When the front cover of an outdoor charger is swung forward and down about its lower edge, water hanging on the upper run of its gasket must not drip onto the electronics, so the cover needs a rail that both seats this run and catches the drips. Taking heights down from the cover's top edge and depths inward from its skin, the 10 mm wide gasket lies 27 to 37 mm down and is squeezed to 3.6 mm against a cabinet flange that is 5.6 to 7.1 mm in and ends 38 mm down. Below that flange the opening is 524 mm wide, the power modules' front faces stand 26.5 mm in, and the steel strips under the gasket's sides begin 259 mm each side of the middle; 3,000 a year are wanted.

Seat and drip catcher are one angle, laser-cut from 2 mm DC01, bent once and spot-welded to the skin. The 2 mm takes up what the gasket leaves of the 5.6 mm gap.

The upright leg runs from 24 to 42 mm below the cover's top edge. It is flat down to 38 mm, so the whole width of the gasket lies on flat metal.

The other leg is the lip. It reaches 12 mm in from the skin, 4.9 mm past the back of the cabinet's flange, so it is already under the gasket and the flange's edge when the cover starts to move. Its upper face is 2 mm below that edge and passes it freely, and it stays 14.5 mm short of the modules.

At 518 mm the rail just fits between the side strips, where it is butt-welded so that the gasket's seat runs on without a step. That length also clears the opening by 3 mm at each end.

The part in FreeCAD (millimetres):

```python
"""Top rail. Its lip reaches under the chassis' flange and catches what drips off the gasket when the cover is opened.
z = 0 is level with the cover's lower edge, 430 below its top edge; y = 0 lies on the inside of its skin, and y runs inward."""

import math
import FreeCAD as App
import Part
from FreeCAD import Vector

STOUT = 2
SEAT_HALF, SEAT_W, SEAT_TOP, DRIP_LIP = 259, 18, 406, 12  # the cover's inner frame, which the gasket sits on

# Bent sheet, with an inner bend radius equal to its thickness
inner, outer = STOUT, 2 * STOUT
bottom = SEAT_TOP - SEAT_W
bend = Vector(-SEAT_HALF, outer, bottom + outer)
diagonal = Vector(0, -math.sqrt(0.5), -math.sqrt(0.5))

p1 = Vector(-SEAT_HALF, 0, SEAT_TOP)
p2 = Vector(-SEAT_HALF, 0, bend.z)
p3 = Vector(-SEAT_HALF, bend.y, bottom)
p4 = Vector(-SEAT_HALF, DRIP_LIP, bottom)
p5 = Vector(-SEAT_HALF, DRIP_LIP, bottom + STOUT)
p6 = Vector(-SEAT_HALF, bend.y, bottom + STOUT)
p7 = Vector(-SEAT_HALF, STOUT, bend.z)
p8 = Vector(-SEAT_HALF, STOUT, SEAT_TOP)

outline = Part.Wire([
    Part.LineSegment(p1, p2).toShape(),
    Part.Arc(p2, bend + diagonal * outer, p3).toShape(),
    Part.LineSegment(p3, p4).toShape(),
    Part.LineSegment(p4, p5).toShape(),
    Part.LineSegment(p5, p6).toShape(),
    Part.Arc(p6, bend + diagonal * inner, p7).toShape(),
    Part.LineSegment(p7, p8).toShape(),
    Part.LineSegment(p8, p1).toShape(),
])
rail = Part.Face(outline).extrude(Vector(2 * SEAT_HALF, 0, 0))

result = rail
Part.show(result)
```
